Please design the side plate that carries the leaning mast of a tractor-mounted tool carrier. Two identical plates stand 100 mm apart, one on the front and one on the back of a 100 mm square beam.

Datum is the mast's pivot, x right, z up. The beam's top is at z -78 and its underside at -178. The mast's pin is 30 mm. The leaning cylinder's 25 mm foot pin sits at (-215, -35), and its keeper takes an M8 screw at (-215, -79). The cylinder pushes up to 39.6 kN, shared by both plates, and the mast's pin takes the reaction. On the front plate a reinforcement is welded round the pivot, with an M8 thread right through at (0, -66); keep the space behind it open. On the rear plate two top-link plates are welded on, at x ±31, from z -157 to 42.

Outdoor use, rough ground. 80 a year.

Each plate takes about 20 kN at the foot pin. In 10 mm S355 that is 19.8 kN / (25 × 10) = 79 MPa of bearing pressure, so 10 mm is enough without a boss. I laser-cut it, since the outline is then free, and finish both pivot bores in line after the pair is welded.

The plate is 510 mm wide and runs from z -165 to 50. The lower edge stops 13 mm above the beam's underside, which leaves a ledge for the fillet weld. The hump in the middle gives the mast's pin 35 mm of metal above its hole and gives the top-link plates their seat. Beyond it the top drops to pivot level, where the foot pin still has 22 mm over its hole.

Three slots, 62 × 20 mm and 155 mm apart, let the plate be plug-welded to the beam's face as well as along its edges. On the rear plate the middle slot runs 5 mm under each top-link plate, so it is filled and ground flush before those go on. An 11 mm hole at (0, -66) keeps the thread in front open. Both plates stand the same way round, so one blank serves front and back.

The part in FreeCAD (millimetres):

```python
"""Cheek, drawn flat: the origin is the mast's pivot, x is right, y is the brief's z, and the thickness runs along z toward the front."""

import FreeCAD as App
import Part
from FreeCAD import Vector

PLATE = 10
EDGE_BREAK = 0.3  # on the cut edges that hands meet; the plate is too long to tumble, and is brushed
CLEAR = {6: 6.6, 8: 9, 10: 11, 12: 13, 16: 17.5}
KEEPER_TAIL = 44
MAST_KEEPER_TAIL = 66
MAST_PIN_D = 30
LARGE_PIN_D = 25
CHEEK_HALF, CHEEK_LOW, CHEEK_HUMP = 255, -165, 50
PLUG_PITCH, PLUG_Z, PLUG_SLOT = 155, -102, (62, 20)
TILT_FOOT = (-215, -35)


def slot(x, y, length, width):
    """A round-ended slot through the plate, centred on (x, y), with its overall length along x."""
    r = width / 2
    c = length / 2 - r
    a, b = Vector(x - c, y - r, 0), Vector(x + c, y - r, 0)
    d, e = Vector(x + c, y + r, 0), Vector(x - c, y + r, 0)
    wire = Part.Wire([
        Part.LineSegment(a, b).toShape(),
        Part.Arc(b, Vector(x + c + r, y, 0), d).toShape(),
        Part.LineSegment(d, e).toShape(),
        Part.Arc(e, Vector(x - c - r, y, 0), a).toShape(),
    ])
    return Part.Face(wire).extrude(Vector(0, 0, PLATE))


def hole(x, y, diameter):
    return Part.makeCylinder(diameter / 2, PLATE + 2, Vector(x, y, -1))


# corners (x, y, r), anticlockwise
right = [(CHEEK_HALF, CHEEK_LOW, 35), (CHEEK_HALF, 0, 35), (100, 0, 30), (62, CHEEK_HUMP, 30)]
corners = right + [(-x, y, r) for x, y, r in right[::-1]]
points = [Vector(x, y, 0) for x, y, r in corners]
cheek = Part.Face(Part.makePolygon(points + points[:1])).extrude(Vector(0, 0, PLATE))
for x, y, r in corners:
    middle = Vector(x, y, PLATE / 2)
    cheek = cheek.makeFillet(r, [e for e in cheek.Edges if e.CenterOfMass.distanceToPoint(middle) < 0.01])

# plug-welded to the beam
cheek = cheek.cut([slot(k * PLUG_PITCH, PLUG_Z, *PLUG_SLOT) for k in (-1, 0, 1)])

# every edge of the front and back faces
rims = [e for e in cheek.Edges if abs(e.CenterOfMass.z - PLATE / 2) > PLATE / 2 - 0.01]
cheek = cheek.makeChamfer(EDGE_BREAK, rims)

cheek = cheek.cut([
    hole(0, 0, MAST_PIN_D),
    hole(*TILT_FOOT, LARGE_PIN_D),
    hole(TILT_FOOT[0], TILT_FOOT[1] - KEEPER_TAIL, 8),
    hole(0, -MAST_KEEPER_TAIL, CLEAR[10]),  # keeps the space open behind the M8 thread in the front plate's reinforcement
])

result = cheek
Part.show(result)
```
